A vertical lifting screw turns in two 6205 bearings (25 × 52 × 15 mm) in the robot's base. Design what holds them. Datum is the top of the base deck, which is 15 mm thick, with a 72.6 mm hole and four M8 threads on a 94 mm circle. The screw's 25 mm journal runs from 12 mm above the datum to 48.2 mm below it, with a bearing at each end. A chain sprocket is clamped against the journal's lower end. The screw pushes down with 2 kN in normal use and 8 kN if the lift jams, and the chain pulls sideways with up to 0.9 kN, 29 mm below the lower bearing's middle. Ten a year; dry, indoors.

The load goes down into the deck, so I hang the housing from a flange on top: the deck carries the thrust, and the four M8 screws hold it against the chain's pull. The flange is 112 mm across and 12 mm thick, which puts its top level with the journal's upper end. The 72 mm body drops through the deck's hole and ends 48 mm below, just clear of the sprocket.

It is turned from S235 with a 51.98 mm seat, 15 mm deep, at each end. Between them the bore narrows to 46 mm. That leaves a 3 mm shoulder for each outer ring; 8 kN presses on the 2 mm of it inside the ring's rounded corner with 27 MPa.

The bearings' middles are 45 mm apart. The chain's 0.9 kN then loads the lower one with about 1.5 kN. The wall round each seat is 10 mm.

The part in build123d (millimetres):

```python
"""Jack housing, upright as fitted; z = 0 is the flange's top, 12 above the deck's top."""

from math import cos, hypot, radians, sin
from build123d import *

JACK_HOUSING_D = 72
JACK_HOUSING_PCD = 94
JACK_HOUSING_H = 60
JACK_HOUSING_FLANGE = 12
PITCH = {3: 0.5, 4: 0.7, 5: 0.8, 6: 1, 8: 1.25, 10: 1.5, 12: 1.75, 16: 2, 20: 2.5, 24: 3}
CLEARANCE = {3: 3.4, 4: 4.5, 5: 5.5, 6: 6.6, 8: 9, 10: 11, 12: 13.5, 16: 17.5}
SEAT_FIT = -0.02
BUILDERS = {}  # the part's builder, which keeps its turned profile and holes


def finished(p):
    part = p.part
    BUILDERS[id(part)] = p
    return part


def on(z, points=((0, 0),)):
    return [Pos(x, y, z) for x, y in points]


def circle_of(count, pcd, start=0, about=(0, 0)):
    turns = [radians(start + 360 * k / count) for k in range(count)]
    return [(about[0] + pcd / 2 * cos(a), about[1] + pcd / 2 * sin(a)) for a in turns]


def chamfered(points):
    """Corners (diameter, z, chamfer) of a turned section as (radius, z) points."""
    corners, out = [(c[0] / 2, c[1], c[2] if len(c) > 2 else 0) for c in points], []
    for k, (r, z, c) in enumerate(corners):
        for r2, z2, _ in (corners[k - 1], corners[(k + 1) % len(corners)]) if c else ():
            far = hypot(r2 - r, z2 - z)
            out.append((r + (r2 - r) * c / far, z + (z2 - z) * c / far))
        out += [] if c else [(r, z)]
    return out


def spun(section):
    return Solid.revolve(Face(Wire.make_polygon([(r, 0, z) for r, z in section])), 360, Axis.Z)


def turned(p, points, mode=Mode.ADD):
    """Revolves a section, given by its corners (diameter, z, chamfer), about z."""
    section = chamfered(points)
    vars(p).setdefault("section", section)
    add(spun(section), mode=mode)


def holes(p, kind, d, places, depth, blind=False, pitch=None, recess=None):
    """Holes from each place inward: "drill", "ream", "tap", or for a screw of size d "clear", "sunk" or "counterbore"."""
    pitch = pitch or PITCH.get(d)
    drill = CLEARANCE[d] if kind in ("clear", "sunk", "counterbore") else round(d - pitch + 0.001, 1) if kind == "tap" else d
    r, deep = (d if kind == "tap" else drill) / 2, depth + (2.5 * pitch if blind and kind == "tap" else 0)
    mouth = {"sunk": 2.24 * d + 2 * (recess or 0), "counterbore": round(1.5 * d + 2)}.get(kind)
    wall = [(r, 0)]
    if kind == "sunk":
        wall = [(mouth / 2, 0), (r, r - mouth / 2)]
    if kind == "counterbore":
        wall = [(mouth / 2, 0), (mouth / 2, -recess), (r, -recess)]
    floor = [(drill / 2, -depth), (drill / 2, -deep)] if deep > depth else []
    tool = spun([(0, 0), *wall, (r, -depth), *floor, (0, -deep - blind * 0.3 * drill)])
    vars(p).setdefault("blank", p.part)
    vars(p).setdefault("holes", []).extend(dict(kind=kind, d=d, drill=drill, at=at, depth=depth, deep=deep, blind=blind, pitch=pitch, mouth=mouth, recess=recess) for at in places)
    add([at * tool for at in places], mode=Mode.SUBTRACT)


low, flange, seat = -JACK_HOUSING_H, -JACK_HOUSING_FLANGE, 52 + SEAT_FIT  # bearings 6205
with BuildPart() as p:
    turned(p, [(seat, low, 0.5), (JACK_HOUSING_D, low, 1), (JACK_HOUSING_D, flange), (112, flange, 0.5), (112, 0, 0.5), (seat, 0, 0.5), (seat, -15), (46, -15), (46, low + 15), (seat, low + 15)])
    holes(p, "clear", 8, on(0, circle_of(4, JACK_HOUSING_PCD, 45)), JACK_HOUSING_FLANGE)

result = finished(p)
```
